A matchbox-sized actuator needs one piece that positions its motor, sensor, gears, cell and board. Datum: the front rim, where a gear cover closes it, and the output axis; (y, z) in mm, depths rearward.
- Cover: 1.7 x 6 screws with 4.6 in this piece at (7, -5.6), (7, 13), (-9.1, -6); pegs of 1.4 at (7.6, 4), (-9, 2).
- Front panel: two hooks 2.6 wide, at y = -8.8 and 0.8, snap behind the cover's top edge; their barbs reach 1.45 deep and down to z = 13.75.
- Gears fill the front 8.1, up to 6.5 around the output axis and the pin.
- Gear pin: 1.2 across, at (-2.40, 7.38), ending at depth 11; about 5 N sideways.
- Motor: can 6 x 12, at (4.45, 10.15), front at 9.2, inserted from behind with a pinion 2.9 across on its shaft.
- Potentiometer: 9 across, 3.2 deep, on the output axis, front at 9.5, key 1.6 wide below; its spindle, 2 across here, runs forward to the gears.
- Cell: 7 x 20 x 26.5, beside y = -11.1, above z = -5.4.
- Board: 26 wide to depth 12.3 and 28.2 behind that, 0.8 thick, top at z = -10.3, centred on y = -5, slid in from behind.
- Case inside: y -19.5 to 9.5, z -13.5 to 15.5.
- 100,000 a year.

Gear meshes depend on the distances between motor, pin and sensor spindle, so one moulding holds all three. It is an open box for the gears with a 1.2 mm plate at its back; motor and sensor sit behind the plate, away from the grease.

The motor is pressed into a sleeve. The seat is 5.94 mm across and 3 mm long, 0.06 mm tight, and held to 0.04 mm either way so that it always grips. A shoulder sets the depth. The rest of the sleeve widens with draft and guides the can in.

The potentiometer lies in a keyed pocket 2.6 mm deep, and a washer-head screw beside it clamps its rim. The pin's blind hole has its own boss, and a 0.1 mm pad round it takes the nearest gear's thrust.

One side wall runs on rearward to carry the cell, over a shelf. Two legs below have slots for the board's edges.

PC-ABS holds size and takes thread-forming screws. Everything draws along the gear axes, so the mould needs no slide.

The model, in FreeCAD:

```python
"""Frame. x runs rearward; the front rim is at x = -8 and the output axis at y = 5, z = -1."""

import math
import FreeCAD as App
import Part
from FreeCAD import Vector

DRAFT = 0.5  # on deep walls along a mould's pull
LEAD_IN = 0.3  # chamfers that guide a piece home
PLAY = 0.1  # a side, between moulded pieces
GRIP = 0.02  # a side, in push fits
RIB = 1.2
PORT_Z = -9.7
HOOKS_Y = (-3.8, 5.8)
BARB = (0.55, 1.4)  # high, long
NOTCH_W = 4.8
MOTOR_PINION = (0.3, 7, 0.45, 20)
FIRST_WHEEL = (0.3, 42, -0.45, 20)
LAST_PINION = (0.4, 9, 0.3, 25)
LAST_WHEEL = (0.4, 30, -0.3, 25)
RUN = 0.12  # on the diameter, between a moulded hole and what sits in it
BEARING = 0.08  # on the diameter of the gears' bores and journals
SLIP = 0.02  # on the diameter of seats that may as well be snug
CENTRES = LAST_WHEEL[0] * (LAST_PINION[1] + LAST_WHEEL[1]) / 2 - BEARING / 2
MOTOR_CENTRES = FIRST_WHEEL[0] * (MOTOR_PINION[1] + FIRST_WHEEL[1]) / 2 + BEARING / 2
REARWARD = Vector(1, 0, 0)
OUTPUT_AT = Vector(0, 5, -1)
PIN_ANGLE = 108  # from the output to the gear pin
MOTOR_ANGLE = 22  # from the gear pin to the motor
PIN_AT = OUTPUT_AT + App.Rotation(REARWARD, PIN_ANGLE).multVec(Vector(0, CENTRES, 0))
MOTOR_AT = PIN_AT + App.Rotation(REARWARD, MOTOR_ANGLE).multVec(Vector(0, MOTOR_CENTRES, 0))
PIN = (1.2, 12)  # diameter, length
PIN_X = -9  # its front end
COVER_X = (-9.4, -8)
PLATE_X = (0.3, 1.5)
FRAME_HALF = 14.35
FRAME_LEFT = -6.1
FRAME_BOTTOM = -9.1
FRAME_WALL = 1.05
LONG_WALL = 1.35  # cell wall, shelf and legs, which thin with their draft
SHELF_TOP = -6.4
CELL_WALL_END = 9.5
LEG_END = 4
COVER_SCREWS = [(12, -6.6), (12, 12), (-4.1, -7)]
COVER_PEGS = [(12.6, 3), (-4, 1)]
POST_D = 3.5
PEG = (1.4, 1.5)  # diameter, length
BLOCK = (4.2, 5.1, 2.8)  # blocks on the cover's back, in front of the board: wide, high, long
POCKET_H = 2.6  # for the potentiometer
SENSOR_SCREW_AT = OUTPUT_AT + Vector(0, 6.2, 0)  # its head laps over the potentiometer's rim
SLEEVE_END = 7.5
SCREW_D = 1.7
COVER_SCREW_L = 6
PILOT = 0.8
MOTOR = (6, 12)  # can's diameter and length
MOTOR_X = 1.2
MOTOR_GRIP = (0.06, 3)  # interference on the diameter, and length of the seat in its sleeve
POT = (9, 3.2)  # diameter, depth
POT_KEY = 1.6
POT_JOURNAL_D = 2
BOARD_T = 0.8
BOARD_TOP = PORT_Z - 1.6
BOARD_Z = BOARD_TOP - BOARD_T
BOARD_FRONT = COVER_X[1] + BLOCK[2] + PLAY
BOARD_OUTLINE = [(-7.8, 7), (BOARD_FRONT, 7), (BOARD_FRONT, 13), (LEG_END + 0.3, 13), (LEG_END + 0.3, 14.1), (13, 14.1), (13, 5.5), (14.3, 5.5)]  # the +y half


def across(x, at):
    """The point at x on the axis through at."""
    return Vector(x, at.y, at.z)


def span(x, y0, y1, z0, z1, radius=0.0):
    """A rectangle between two corners, at x."""
    if not radius:
        return Part.makePolygon([Vector(x, y0, z0), Vector(x, y1, z0), Vector(x, y1, z1), Vector(x, y0, z1), Vector(x, y0, z0)])
    r = radius
    d = r * (1 - math.sqrt(0.5))
    return Part.Wire([
        Part.LineSegment(Vector(x, y0 + r, z0), Vector(x, y1 - r, z0)).toShape(),
        Part.Arc(Vector(x, y1 - r, z0), Vector(x, y1 - d, z0 + d), Vector(x, y1, z0 + r)).toShape(),
        Part.LineSegment(Vector(x, y1, z0 + r), Vector(x, y1, z1 - r)).toShape(),
        Part.Arc(Vector(x, y1, z1 - r), Vector(x, y1 - d, z1 - d), Vector(x, y1 - r, z1)).toShape(),
        Part.LineSegment(Vector(x, y1 - r, z1), Vector(x, y0 + r, z1)).toShape(),
        Part.Arc(Vector(x, y0 + r, z1), Vector(x, y0 + d, z1 - d), Vector(x, y0, z1 - r)).toShape(),
        Part.LineSegment(Vector(x, y0, z1 - r), Vector(x, y0, z0 + r)).toShape(),
        Part.Arc(Vector(x, y0, z0 + r), Vector(x, y0 + d, z0 + d), Vector(x, y0 + r, z0)).toShape(),
    ])


def block(end, y0, y1, z0, z1, radius=0.0, draft=DRAFT):
    """A block from the front rim to x = end, which narrows with its draft."""
    y0, y1 = sorted((y0, y1))
    z0, z1 = sorted((z0, z1))
    inset = (end - COVER_X[1]) * math.tan(math.radians(draft))
    base = span(COVER_X[1], y0, y1, z0, z1, radius)
    tip = span(end, y0 + inset, y1 - inset, z0 + inset, z1 - inset, radius - inset if radius else 0.0)
    return Part.makeLoft([base, tip], True, True)


def stud(radius, at, start, end, draft=DRAFT):
    """A round from x = start to x = end, which narrows with its draft."""
    length = abs(end - start)
    tip = radius - length * math.tan(math.radians(draft))
    return Part.makeCone(radius, tip, length, across(start, at), Vector(math.copysign(1, end - start), 0, 0))


def slot(x, radius):
    """The outline around the last two millimetres from the output to the gear pin, laid along y."""
    y0, y1, r = CENTRES - 2, CENTRES, radius
    return Part.Wire([
        Part.LineSegment(Vector(x, y0, -r), Vector(x, y1, -r)).toShape(),
        Part.Arc(Vector(x, y1, -r), Vector(x, y1 + r, 0), Vector(x, y1, r)).toShape(),
        Part.LineSegment(Vector(x, y1, r), Vector(x, y0, r)).toShape(),
        Part.Arc(Vector(x, y0, r), Vector(x, y0 - r, 0), Vector(x, y0, -r)).toShape(),
    ])


def seat(d, depth, lead, x, at):
    """A hole forward from x, of diameter d at its flat bottom, its mouth opened by lead a side."""
    hole = stud(d / 2, at, x - depth, x, -DRAFT)
    mouth = Part.makeCone(d / 2, d / 2 + lead, 2 * lead, across(x - 2 * lead, at), REARWARD)
    return hole.fuse(mouth)


def countersunk(radius, sink_radius, depth, x, at):
    """A hole rearward from x, with a countersink of 60 degrees."""
    hole = Part.makeCylinder(radius, depth, across(x, at), REARWARD)
    sink = Part.makeCone(sink_radius, 0, sink_radius / math.tan(math.radians(30)), across(x, at), REARWARD)
    return hole.fuse(sink)


def gear_room():
    """The room for the gears, between the posts."""
    inner = FRAME_HALF - FRAME_WALL
    left, bottom = FRAME_LEFT + LONG_WALL, FRAME_BOTTOM + FRAME_WALL
    room = block(PLATE_X[0], left, inner, bottom, inner)
    for y, z in COVER_SCREWS:
        out_y, out_z = math.copysign(POST_D, y), math.copysign(POST_D, z)
        room = room.cut(block(PLATE_X[0], y - out_y / 2, y + out_y, z - out_z / 2, z + out_z, POST_D / 2, -DRAFT))
    for y, z in COVER_PEGS:
        room = room.cut(block(PLATE_X[0], y - math.copysign(1.6, y), y + math.copysign(4, y), z - 1.6, z + 1.6, 1.5, -DRAFT))
    return room


board_edge = BOARD_OUTLINE[2][1] + PLAY
frame = block(PLATE_X[1], FRAME_LEFT, FRAME_HALF, FRAME_BOTTOM, FRAME_HALF, 1.2)
# Wall and shelf for the cell
frame = frame.fuse(block(CELL_WALL_END, FRAME_LEFT, FRAME_LEFT + LONG_WALL, SHELF_TOP - LONG_WALL, FRAME_HALF - 1.2))
frame = frame.fuse(block(LEG_END, -FRAME_HALF, FRAME_LEFT + 0.6, SHELF_TOP - LONG_WALL, SHELF_TOP))
# Two legs, each with a slot for an edge of the board
for side in (-1, 1):
    frame = frame.fuse(block(LEG_END, side * board_edge, side * FRAME_HALF, BOARD_Z - LONG_WALL, SHELF_TOP - 0.6))
    for z in (BOARD_Z - LONG_WALL, BOARD_TOP + PLAY):
        frame = frame.fuse(block(LEG_END, side * (board_edge - 1.1), side * FRAME_HALF, z, z + LONG_WALL))
frame = frame.cut(gear_room())

# Motor sleeve, pocket for the potentiometer, boss for the gear pin
frame = frame.fuse(stud(MOTOR[0] / 2 + RIB, MOTOR_AT, PLATE_X[1], SLEEVE_END))
pocket_end = PLATE_X[1] + POCKET_H
frame = frame.fuse(stud(POT[0] / 2 + RIB, OUTPUT_AT, PLATE_X[1], pocket_end, 1))
pin_boss = Part.makeLoft([slot(PLATE_X[1], 1.6), slot(pocket_end, 1.6 - POCKET_H * math.tan(math.radians(1)))], True, True)
pin_boss.rotate(Vector(0, 0, 0), REARWARD, PIN_ANGLE)
pin_boss.translate(OUTPUT_AT)
frame = frame.fuse(pin_boss)
# The screw's boss stands level with the potentiometer's back
pot_back = PLATE_X[1] + POT[1]
frame = frame.fuse(stud(POST_D / 2 - LEAD_IN / 2, SENSOR_SCREW_AT, PLATE_X[1], pot_back))
frame = frame.cut(seat(PILOT * SCREW_D - 2 * GRIP, pot_back - PLATE_X[0], 0.15, pot_back, SENSOR_SCREW_AT))
frame = frame.cut(seat(POT[0] + RUN, POCKET_H, 0.15, pocket_end, OUTPUT_AT))
key_w = POT_KEY + RUN
frame = frame.cut(Part.makeBox(POCKET_H, key_w, 3, Vector(PLATE_X[1], OUTPUT_AT.y - key_w / 2, OUTPUT_AT.z - POT[0] / 2 - 1.5)))
# thrust pad of the first gear
frame = frame.fuse(Part.makeCylinder(1.5, PLAY, across(PLATE_X[0] - PLAY, PIN_AT), REARWARD))

# Seats
motor_seat_d = MOTOR[0] - MOTOR_GRIP[0]
frame = frame.cut(seat(motor_seat_d, SLEEVE_END - MOTOR_X - MOTOR_GRIP[1], LEAD_IN, SLEEVE_END, MOTOR_AT))
frame = frame.cut(Part.makeCylinder(motor_seat_d / 2, MOTOR_GRIP[1], across(MOTOR_X, MOTOR_AT), REARWARD))
frame = frame.cut(stud(1.8, MOTOR_AT, MOTOR_X, PLATE_X[0], 3))
frame = frame.cut(Part.makeCylinder((POT_JOURNAL_D + BEARING) / 2, CELL_WALL_END - COVER_X[1], across(COVER_X[1], OUTPUT_AT), REARWARD))
for y, z in COVER_SCREWS:
    frame = frame.cut(stud(PILOT * SCREW_D / 2 + GRIP, Vector(0, y, z), COVER_X[1], COVER_X[1] + COVER_SCREW_L - 0.5))
frame = frame.cut(countersunk((PIN[0] + SLIP) / 2, PIN[0] / 2 + 0.25, PIN_X + PIN[1] - PLATE_X[0] + 2 * PLAY, PLATE_X[0] - PLAY, PIN_AT))
for y, z in COVER_SCREWS:
    frame = frame.cut(countersunk(SCREW_D / 4, SCREW_D / 2 + PLAY, 1, COVER_X[1], Vector(0, y, z)))
for y, z in COVER_PEGS:
    frame = frame.cut(countersunk((PEG[0] + RUN) / 2, PEG[0] / 2 + 0.2, 2.7, COVER_X[1], Vector(0, y, z)))
# Room in the frame's rim for the barbs of the panel's hooks
for y in HOOKS_Y:
    frame = frame.cut(Part.makeBox(BARB[1] + 0.4, NOTCH_W, 3.6, Vector(COVER_X[1], y - NOTCH_W / 2, FRAME_HALF - 1.8)))

result = frame.removeSplitter()
Part.show(result)
```
